- Holds a cable clamp on the waist axis inside a robot's base, hanging from the ceiling.
- Datum: waist axis, z = 0 on the ceiling's machined pad, z downward.
- Pad: two M6 threads at x = 78, y = ±30. The ceiling has a 90 mm hole round the axis for the loom.
- Clamp: stands on two M6 studs, 76 mm apart across y. The middle of its eye is 49 mm from whatever it stands on, must lie on the axis, and at z = 49.
- Load at the eye: about 100 N in any direction, by estimate, as the loom twists and pulls.
- Room down to the lid: 140 mm.
- Dry air inside the base, but it stands open during assembly.
- 300 a year, fitted from below.

The clamp needs an upright face 49 mm from the axis, and the screws are in a level one, so the part is an angle. One laser-cut blank with one fold gives it without welding.

The upright face is at x = 49, just clear of the 90 mm hole. It runs down to z = 61, 12 mm past the clamp's middle. The foot reaches to x = 90, and the stay is 96 mm wide to take the studs 76 mm apart.

I use 5 mm S235, which gives an M6 thread five turns, so no nuts are needed behind the web. A pull along the axis acts 78 mm from the screws: 100 × 78 = 7,800 N mm on a section of 345 mm³ between the holes, or 23 MPa. The fold has a 5 mm inner radius. Zinc plating protects it and needs no masking like paint would.

CAD program (build123d, mm):

```python
"""Base stay."""

import math
from collections import namedtuple
from build123d import *

FLIP = Rot(180, 0, 0)
ORIGIN = Location()
PLATE = 5
BASE_CEILING = 157
THREADS = {3: (0.5, 3.4, 5.5, 2.5), 4: (0.7, 4.5, 7, 3), 5: (0.8, 5.5, 8.5, 4), 6: (1, 6.6, 10, 5), 8: (1.25, 9, 13, 6), 10: (1.5, 11, 16, 8), 12: (1.75, 13.5, 18, 10), 16: (2, 17.5, 24, 14), 20: (2.5, 22, 30, 17)}


def turned(*corners):
    """A solid of revolution about Z through corners (r, z); a third number is a radius there, or if negative a chamfer."""
    with BuildPart() as solid:
        with BuildSketch(Plane.XZ) as profile:
            add(Face(Wire.make_polygon([c[:2] for c in corners])))
            for r, z, size in (c for c in corners if len(c) == 3):
                corner = profile.vertices().sort_by_distance((r, z, 0))[0]
                fillet(corner, size) if size > 0 else chamfer(corner, -size)
        revolve(axis=Axis.Z)
    return solid.part


def facing(x, y, z, way):
    """A place at a point, whose z looks along way."""
    return Location(Plane((x, y, z), x_dir=(0, 1, 0) if way[0] else (1, 0, 0), z_dir=way))


def level(z, up=True):
    return Pos(0, 0, z) if up else Pos(0, 0, z) * FLIP


def rod(d, z0, z1, x=0, y=0):
    return Solid.make_cylinder(d / 2, abs(z1 - z0), Plane((x, y, min(z0, z1))))


def spots(points, at=ORIGIN):
    return [at * Pos(x, y, 0) for x, y in points]


Feature = namedtuple("Feature", "kind at size depth more")
MACHINED = []


def machine(kind, places, size, depth, cutter, **more):
    MACHINED.extend(Feature(kind, at, size, depth, more) for at in places)
    add([at * cutter for at in places], mode=Mode.SUBTRACT, clean=False)


def point_of(d, angle=140):
    return d / 2 / math.tan(math.radians(angle / 2))


def tap(places, m, depth, pitch=None):
    pitch = pitch or THREADS[m][0]
    pilot, drilled = m - pitch, depth + 2 * pitch
    machine("tap", places, m, depth, turned((0, 0), (m / 2, 0), (m / 2, -depth), (pilot / 2, -depth), (pilot / 2, -drilled), (0, -drilled - point_of(pilot))), pitch=pitch, pilot=pilot, drilled=drilled)


class Bolts(namedtuple("Bolts", "m length grip places kind washer", defaults=["Screw", (0, 0, 0)])):
    """Screws of one size. Each place is the mouth of a tapped hole, with z toward the head. A washer is (bore, outside, thickness)."""

    def on(self, at):
        return self._replace(places=[at * p for p in self.places])

    @property
    def heads(self):
        return [p * Pos(0, 0, self.grip) for p in self.places]

    @property
    def deep(self):
        return self.length - self.grip - self.washer[2] + math.ceil(1.5 * THREADS[self.m][0])


def tap_for(bolts, through=0):
    tap(bolts.places, bolts.m, through + 2 * THREADS[bolts.m][0] if through else bolts.deep)


def pierce(places, d, depth):
    """Plain holes of a bought or laser-cut piece."""
    add([at * rod(d, -depth, 0) for at in places], mode=Mode.SUBTRACT)


CLAMP_HIGH = 29
CLAMP_EAR = 6.5
SHORT_POST = 20
CLAMP_COLLAR = (13, 1.5)
CLAMP_BOLTS = Bolts(6, 45, CLAMP_HIGH + CLAMP_EAR + CLAMP_COLLAR[1], spots([(0, -38), (0, 38)]))
Stay = namedtuple("Stay", "at high")
BASE_STAY = Stay(level(BASE_CEILING - 2, False), 49)
STAY_WEB, STAY_TOE, STAY_HALF, STAY_LIP = CLAMP_HIGH + SHORT_POST, 90, 48, 12
STAY_BOLTS = Bolts(6, 12, PLATE, spots([(STAY_TOE - 12, y) for y in (-30, 30)]))


def stay_clamp(stay):
    """The seat of a clamp's posts on its stay."""
    return facing(STAY_WEB, 0, stay.high, (-1, 0, 0)) * Rot(0, 0, 90)


stay = BASE_STAY

t, x, top = PLATE, STAY_WEB, stay.high + STAY_LIP
with BuildPart() as part:
    with BuildSketch(Plane.XZ) as angle:
        Polygon((x, 0), (STAY_TOE, 0), (STAY_TOE, t), (x + t, t), (x + t, top), (x, top), align=None)
        fillet(angle.vertices().sort_by_distance((x, 0, 0))[0], 2 * t)
        fillet(angle.vertices().sort_by_distance((x + t, t, 0))[0], t)
    extrude(amount=STAY_HALF, both=True)
    pierce(STAY_BOLTS.heads, THREADS[6][1], t)
    tap_for(CLAMP_BOLTS.on(stay_clamp(stay)), through=t)

result = part.part
```
